- Outer half of a walking toy robot's left foot. It holds two one-way rollers and stays level on two pivots.
- Datum: x from the robot's middle plane, y back, z up; floor at z −0.55 with the leg upright. The seam is at x 32.7, toes turned out 3.4°.
- Roller axles: 2 × 24 mm, y −14 and 20, z 6.45. Rollers 15 mm long, tyres up to 14.5 mm across.
- Pawl pins: 2 × 24 mm, 9 behind and 7.5 above each axle. Pawls fall by weight and must not flip over; their fingers lie 4.5 to 7.5 mm outside the rollers' middle.
- Ankle pin: 3 mm, fixed in the leg, y −7, z 36.5.
- Link pin: 3 mm, fixed in the foot, y 8.5, z 25.5; link face x 29.9.
- Inner half: screws at y −27.5, z 9 and y 14, z 17.5.
- Loads: 30 N back or sideways; 50 N down on the toe at y −46.5, while the leg swings ±6°.
- 100,000 a year.

All the pins run across the foot, so the half is moulded in ABS with its pull in that direction, and every bore comes from a plain core pin. Walls are 1.7 mm.

Fits follow what moves. Axles, pawl pins and link pin stand still in bores with 0.04 mm of play at the blind end; the core pins' draft of 0.6° opens this to 0.13 mm at the mouths for axles and pawl pins, and to 0.35 mm for the link pin. The foot turns on the ankle pin with 0.26 to 0.39 mm. All but the ankle's bore are blind, so closing the foot traps the pins that it holds.

A 50 N toe load acts 39.5 mm in front of the ankle and puts up to 138 N on the link pin. The boss for that pin reaches past the seam to within 0.2 mm of the link, but its drafted bore is 3.35 mm wide there and does not touch the pin. The pin bears at its ends, 7.4 and 16.6 mm from the link's middle, and bends with 138 × 7.4 × 16.6 / 24 = 706 N mm. That is 266 MPa in 3 mm steel; a cold-drawn pin, which yields above 350 MPa, carries it.

The sole has a 14.2 mm window for each roller; the tyre clears it by 0.6 mm. A 2.5 mm post over each pawl stops it after 15°, so it always drops back on its ratchet.

A skid under the heel hangs 0.4 mm above the floor and catches the robot when it leans back.

CAD program (build123d, mm):

```python
"""Left foot outer."""

import math
from functools import cache
from itertools import combinations
from build123d import *

WALL = 1.7
DRAFT = 1.0
PIN_DRAFT = 0.6
RIB = 1.2
PLAY = 0.2
LEAD_IN = 0.3
PILOT_D, CLEARANCE_D, WELL_D = 1.8, 2.5, 4.8
BOSS_D, TUBE_D, SPIGOT, SEAT = 4.8, 7.2, 1.2, 1.6
HIP_Y, HIP_Z, ANKLE_Z = -7, 138, 36.5
LEG_LENGTH = HIP_Z - ANKLE_Z
LINK_X, LINK_BACK, LINK_DROP = 28.1, 15.5, 11  # the weight of the body lies between leg and link
LINK_Y = HIP_Y + LINK_BACK
LINK_FOOT = ANKLE_Z - LINK_DROP
CRANK_RISE, THROW = 24, 2.5
FOOT_X, TOE_OUT = 32.7, 0.06
CRANK_POSE = 90
ANKLE_PIN_D = 3
ANKLE_PIN_LENGTH = 24
PUSH_FIT = 0.04  # of a pin that stands still and is shut in at both ends
LINK_T = 3.6
SOLE = [(-43.5, 17.3, 1.5), (-46, 17.3, 3.3), (33, 16, 1.5), (34.5, 16, 9), (32, 15.5, 13), (-20, 17, 11), (-41, 13, 10)]
TOE = [(-45.6, 17, 3.1), (-48.5, 9, 5), (-49, 11, 10), (-46.5, 7.3, 14.8), (-34, 13, 18.3), (-31, 16.5, 16.5), (-19, 16.8, 5), (-28, 12, 17.5), (-42.5, 16.5, 1.8)]
INSTEP = [(-32.5, 10.5, 19.5), (-30, 13.5, 18.5), (-28.5, 12, 22), (-18.5, 9.5, 30.5), (8, 11, 29.5), (8, 15.5, 6), (-31, 15.5, 6), (-15, 15, 19)]
ANKLE_NECK = [(-17.3, 5.5, 24), (-17.3, 5.5, 34.5), (-13.5, 5.5, 41.5), (-13, 8.9, 24), (-12, 8.9, 40.5), (7, 8.9, 41), (8, 8.9, 24), (20, 5, 24), (20, 5, 32)]
HEEL = [(-2, 15.8, 4), (-2, 15.8, 20), (3, 14.5, 31.5), (28.5, 15.5, 26.5), (37, 16, 10.5), (35.5, 16, 8), (5.5, 22, 4.3), (6, 21, 26.5), (22, 21, 21), (27, 22, 7.5)]
HEEL_STEP = [(40, 10.5, 6.6), (39.6, 10.5, 2.1), (33.5, 13, 9), (33, 13, 2.1), (27, 13, 9), (27, 13, 2.1)]
HEEL_SKID = [(39.3, 7, 0), (38, 7, 0), (36.3, 8, 2.8), (39.4, 8, 2.8)]  # 0.4 above the floor; it catches the robot on a slope
TOE_RIB = [(-42, 18.2, 3.8), (-42, 18.2, 5), (-31, 18, 5), (-31, 18, 3.8)]
INSTEP_PANEL = [(-29.4, 10.8, 22.1), (-19, 8.3, 30.9), (-28.5, 10.8, 21), (-18, 8.3, 30)]
HEEL_RIM = [(-3.6, 16.9, 4), (-1.6, 16.9, 4), (-3.6, 16.6, 20), (-1.6, 16.9, 20), (1.8, 15.2, 31.3), (3.5, 15.2, 31.3)]
TOE_DISC = [(0, 10), (4.8, 10), (4.6, 17.1), (4.1, 17.5), (0, 17.5)]  # (radius, depth), round the toe's screw
LINK_OPENING = [(y, 7, ANKLE_Z + up) for y in (-10.5, 10) for up in (-0.5, 8)]
FOOT_SCREWS = [(-27.5, 9, 7), (14, 17.5, 11)]
AXLES, AXLE_D, AXLE_LENGTH = (-14, 20), 2, 24
TYRE_D = 14
ROLLER_HALF = 7.5
SOLE_WINDOW = 14.2  # its length clears a tyre that is stretched on its hub
PAWL_BACK = 9
PAWL_UP = 7.5
PAWL_W = 3
PAWL_T = 3
PAWL_LIFT, PAWL_STOP_D, PAWL_STOP_REACH = 15, 2.5, 5.5


def sin(angle):
    return math.sin(math.radians(angle))


def cos(angle):
    return math.cos(math.radians(angle))


def tan(angle):
    return math.tan(math.radians(angle))


def dot(a, b):
    return sum(p * q for p, q in zip(a, b))


class Half:
    """One side of a seam: the way its shell leaves the mould, and two directions in the seam."""

    def __init__(self, pull, across=(1, 0, 0), up=(0, 0, 1), origin=(0, 0, 0)):
        self.pull, self.across, self.up, self.origin = map(Vector, (pull, across, up, origin))

    def at(self, across, depth, up):
        return self.origin + self.across * across + self.pull * depth + self.up * up

    def plane(self, across, depth, up):
        return Plane(self.at(across, depth, up), z_dir=self.pull)


WAY = {"outer": 1, "inner": -1}
FOOT = {side: Half((way, 0, 0), (-TOE_OUT, 1, 0), origin=(FOOT_X, 0, 0)) for side, way in WAY.items()}


def raised(outline, depth):
    """An outline's corners at a depth, which may be a function of the height."""
    return [(a, depth(z) if callable(depth) else depth, z) for a, z in outline]


def rectangle(a0, a1, z0, z1):
    return [(a0, z0), (a1, z0), (a1, z1), (a0, z1)]


def shrunk(outline, by):
    """An outline with each side moved inward."""
    turn = math.copysign(1, sum(p[0] * q[1] - q[0] * p[1] for p, q in zip(outline, outline[1:] + outline[:1])))
    result = []
    for before, corner, after in zip(outline[-1:] + outline[:-1], outline, outline[1:] + outline[:1]):
        m, n = (((p[1] - q[1]) / math.dist(p, q), (q[0] - p[0]) / math.dist(p, q)) for p, q in ((before, corner), (corner, after)))
        result.append(tuple(c + turn * by * (u + v) / (1 + dot(m, n)) for c, u, v in zip(corner, m, n)))
    return result


@cache
def facet_planes(points, draft):
    """The planes (normal, distance) of the facets stretched over corner points, each with its draft."""
    corners, planes = sorted({*points, *((a, 0, z) for a, _, z in points)}), {}
    for p, q, r in combinations(corners, 3):
        u, v = ([b - a for a, b in zip(p, other)] for other in (q, r))
        normal = [u[i - 2] * v[i - 1] - u[i - 1] * v[i - 2] for i in range(3)]
        if (size := math.hypot(*normal)) < 1e-6:
            continue
        for way in (1, -1):
            n = [way * c / size for c in normal]
            reach = dot(n, p)
            if n[1] > -0.5 and all(dot(n, c) < reach + 1e-6 for c in corners):
                if n[1] < sin(draft):
                    pivot = min((c for c in points if dot(n, c) > reach - 1e-6), key=lambda c: c[1])
                    level = math.hypot(n[0], n[2])
                    n = [n[0] / level * cos(draft), sin(draft), n[2] / level * cos(draft)]
                    reach = dot(n, pivot)
                planes[tuple(round(c, 5) for c in n)] = (n, reach)
    return list(planes.values())


def sewn(loops):
    return Solid(Shell([Face(Wire.make_polygon(loop)) for loop in loops]))


def block(points, half, inset=0.0, base=0.0, draft=DRAFT):
    """A faceted, drafted body that stands on the seam and reaches the corner points; with inset, the room in it."""
    planes = [(n, reach - inset) for n, reach in facet_planes(tuple(points), draft)] + [((0, -1, 0), -base)]
    loops = []
    for normal, reach in planes:
        sheet = Plane(Vector(normal) * reach, z_dir=normal)
        loop = [tuple(sheet.from_local_coords((600 * u, 600 * v))) for u, v in rectangle(-1, 1, -1, 1)]
        for n, limit in planes:
            kept = []
            for p, q in zip(loop, loop[1:] + loop[:1]):
                s, t = dot(n, p) - limit, dot(n, q) - limit
                kept += [p] * (s < 1e-8)
                if min(s, t) < -1e-8 and max(s, t) > 1e-8:
                    kept.append(tuple(a + (b - a) * s / (s - t) for a, b in zip(p, q)))
            loop = kept
        loop = [p for p, q in zip(loop, loop[1:] + loop[:1]) if math.dist(p, q) > 1e-6]
        if len(loop) > 2:
            loops.append([half.at(*p) for p in loop])
    return sewn(loops)


def bar(a0, a1, z0, z1, depth, half, base=0.0):
    """A drafted box from the seam out to a depth."""
    return block(raised(rectangle(a0, a1, z0, z1), depth), half, base=base)


def recess(points, half, top=45, draft=DRAFT):
    """A drafted pocket that comes from outside, down to the corner points."""
    return block([(a, top - d, z) for a, d, z in points], Half(-half.pull, half.across, half.up, half.at(0, top, 0)), draft=draft)


def rib(a0, a1, z0, z1, depth, half):
    """A rib that comes from the shell's wall and ends at a depth."""
    return recess(raised(rectangle(a0, a1, z0, z1), depth), half, draft=PIN_DRAFT)


def stencil(outline, half, depth, low=-1, high=32, draft=DRAFT):
    """A drafted prism along the pull that has the outline at the given depth."""
    a, b = ([half.at(*p) for p in raised(shrunk(outline, (d - depth) * tan(draft)), d)] for d in (low, high))
    return sewn([a, b, *([a[i - 1], a[i], b[i], b[i - 1]] for i in range(len(a)))])


def turned(profile, origin, axis, half=None):
    """A profile of (radius, along) turned about an axis; a list in it is a curve. With half, only that side of the seam."""
    origin, axis = Vector(origin), Vector(axis).normalized()
    radial = half.pull.cross(axis) if half else Plane(origin, z_dir=axis).x_dir
    runs = [[origin + radial * r + axis * s for r, s in (item if isinstance(item, list) else [item])] for item in profile]
    edges = []
    for run, after in zip(runs, runs[1:] + runs[:1]):
        if len(run) > 1:
            edges.append(Edge.make_three_point_arc(*run) if len(run) == 3 else Edge.make_spline(run))
        edges.append(Edge.make_line(run[-1], after[0]))
    return Solid.revolve(Face(Wire(edges)), 180 if half else 360, Axis(origin, axis))


def post(half, across, up, diameter, start, end=45, bore=0.0):
    """A round boss from a depth out to the wall; toward the wall it thickens and its bore narrows."""
    r, b, grow = diameter / 2, bore / 2, (end - start) * tan(PIN_DRAFT)
    return turned([(b, start), (r, start), (r + grow, end), (max(b - grow, 0), end)], half.at(across, 0, up), half.pull)


def bore(half, across, up, diameter, start, end, draft=0.0):
    """A pin's hole from one depth to another, with a lead-in at the first; it has its diameter at the second."""
    r, way = diameter / 2, math.copysign(1, end - start)
    mouth = r + abs(end - start) * tan(draft)
    return turned([(0, start - way), (mouth + LEAD_IN, start - way), (mouth + LEAD_IN, start), (mouth, start + way * LEAD_IN), (r, end), (0, end)], half.at(across, 0, up), half.pull)


def side_of(half, way=1, size=400):
    """All that lies on the shell's side of a seam; with way -1, on the other."""
    return stencil(rectangle(-size, size, -size, size), half, 0, 0, way * size, 0)


def fused(first, *others):
    return first.fuse(*others) if others else first


def within(features, form, half):
    """Bosses and ribs, cut off in the middle of the wall."""
    kept = [feature & limit for feature in features for limit in (form, side_of(half, -1))]
    return [solid for shape in kept if shape for solid in shape.solids()]


def screw_bosses(screws, half):
    """Bosses with a pilot hole for thread-forming screws."""
    r, p, grow = BOSS_D / 2, PILOT_D / 2 + 0.05, 30 * tan(PIN_DRAFT)
    return [turned([(p, m + LEAD_IN), (p + LEAD_IN, m), (r, m), (r + grow, m + 30), (p - grow, m + 30)], half.at(a, 0, z), half.pull) for a, z, m in screws]


def screw_tubes(screws, half):
    """The tubes that meet those bosses from the other shell."""
    return [post(half, a, z, TUBE_D, -m - SPIGOT) for a, z, m in screws]


def screw_wells(screws, half):
    """In each tube: a socket for the boss, the screw's seat, and the well for its head."""
    s, c, w = (BOSS_D + PLAY) / 2, CLEARANCE_D / 2, WELL_D / 2
    profile = [(0, -SPIGOT - 0.1), (s + 0.15, -SPIGOT - 0.1), (s, 0), (c, 0), (c, SEAT), (w, SEAT), (w + 45 * tan(PIN_DRAFT), 45), (0, 45)]
    return [turned(profile, half.at(a, -m, z), half.pull) for a, z, m in screws]


def hip_angle(way, crank=CRANK_POSE):
    """The turn about +x of the left (1) or right (-1) leg at an angle of the crankshaft."""
    return -math.degrees(math.atan2(way * THROW * sin(crank), CRANK_RISE + way * THROW * cos(crank)))


AXLE_Z = TYRE_D / 2 - LEG_LENGTH * (1 - cos(hip_angle(1)))
FOOT_PINS = [(y + dy, AXLE_Z + dz) for y in AXLES for dy, dz in ((0, 0), (PAWL_BACK, PAWL_UP))]
PAWL_GAP = (PAWL_T + PAWL_STOP_D) / 2 + 0.04
PAWL_STOPS = [(y - PAWL_STOP_REACH * cos(PAWL_LIFT) + PAWL_GAP * sin(PAWL_LIFT), z + PAWL_STOP_REACH * sin(PAWL_LIFT) + PAWL_GAP * cos(PAWL_LIFT)) for y, z in FOOT_PINS[1::2]]


@cache
def foot_form(side, inset=0.0):
    return fused(*(block(points, FOOT[side], inset) for points in (SOLE, TOE, INSTEP, ANKLE_NECK, HEEL, HEEL_STEP)))


def foot_notches(side):
    """The way for the link, and a window in the sole for each roller."""
    half, wide = FOOT[side], SOLE_WINDOW / 2
    windows = [bar(y - wide, y + wide, 0, 5, (FOOT_X - half.at(y, 0, 0).X) * WAY[side] + ROLLER_HALF + 0.4, half) for y in AXLES]
    return windows + [block(LINK_OPENING, half)] * (side == "inner")


@cache
def foot(side):
    """A half of the left foot, where it stands at mid stride."""
    half, way = FOOT[side], WAY[side]
    square = Half(half.pull, (0, 1, 0), origin=(FOOT_X, 0, 0))
    r, eye = ANKLE_PIN_D / 2 + RIB, (LINK_X - FOOT_X) * way + LINK_T / 2 + PLAY
    with BuildPart() as shell:
        add(foot_form(side))
        add([block(points, half) for points in (HEEL_SKID, HEEL_RIM, TOE_RIB, INSTEP_PANEL)])
        add(turned(TOE_DISC, half.at(FOOT_SCREWS[0][0], 0, FOOT_SCREWS[0][1]), half.pull))
        add(foot_form(side, WALL), mode=Mode.SUBTRACT)
        add(foot_notches(side), mode=Mode.SUBTRACT)
        # bosses for screws, axles, pawls and ankle pins, and stops that keep the pawls from falling over
        inside = screw_bosses(FOOT_SCREWS, half) if way > 0 else screw_tubes(FOOT_SCREWS, half)
        inside += [post(square, y, z, AXLE_D + 2.5, ROLLER_HALF + PLAY) for y, z in FOOT_PINS]
        inside += [post(square, y, z, PAWL_STOP_D, ROLLER_HALF - PAWL_W) for y, z in PAWL_STOPS]
        inside += [post(square, HIP_Y, ANKLE_Z, 2 * r + PLAY, r), post(square, LINK_Y, LINK_FOOT, 2 * r, eye)]
        inside += [rib(LINK_Y - r + 0.7, LINK_Y + r - 0.7, LINK_FOOT, LINK_FOOT + 2 * r, max(eye, 6) + PLAY, square)]
        inside += [rib(HIP_Y - r + PLAY, HIP_Y + r - PLAY, ANKLE_Z, ANKLE_Z + 2 * r, r + PLAY, square)] * (way > 0)
        add(within(inside, foot_form(side, WALL / 2), half))
        if way < 0:
            add(screw_wells(FOOT_SCREWS, half), mode=Mode.SUBTRACT)
        add([bore(square, y, z, AXLE_D + PUSH_FIT, ROLLER_HALF + PLAY, AXLE_LENGTH / 2 + PLAY, PIN_DRAFT) for y, z in FOOT_PINS], mode=Mode.SUBTRACT)
        add(bore(square, HIP_Y, ANKLE_Z, ANKLE_PIN_D + PLAY, r, ANKLE_PIN_LENGTH / 2, PIN_DRAFT), mode=Mode.SUBTRACT)
        add(bore(square, LINK_Y, LINK_FOOT, ANKLE_PIN_D + PUSH_FIT, eye, ANKLE_PIN_LENGTH / 2 + PLAY, PIN_DRAFT), mode=Mode.SUBTRACT)
    return shell.part


result = foot('outer')
```
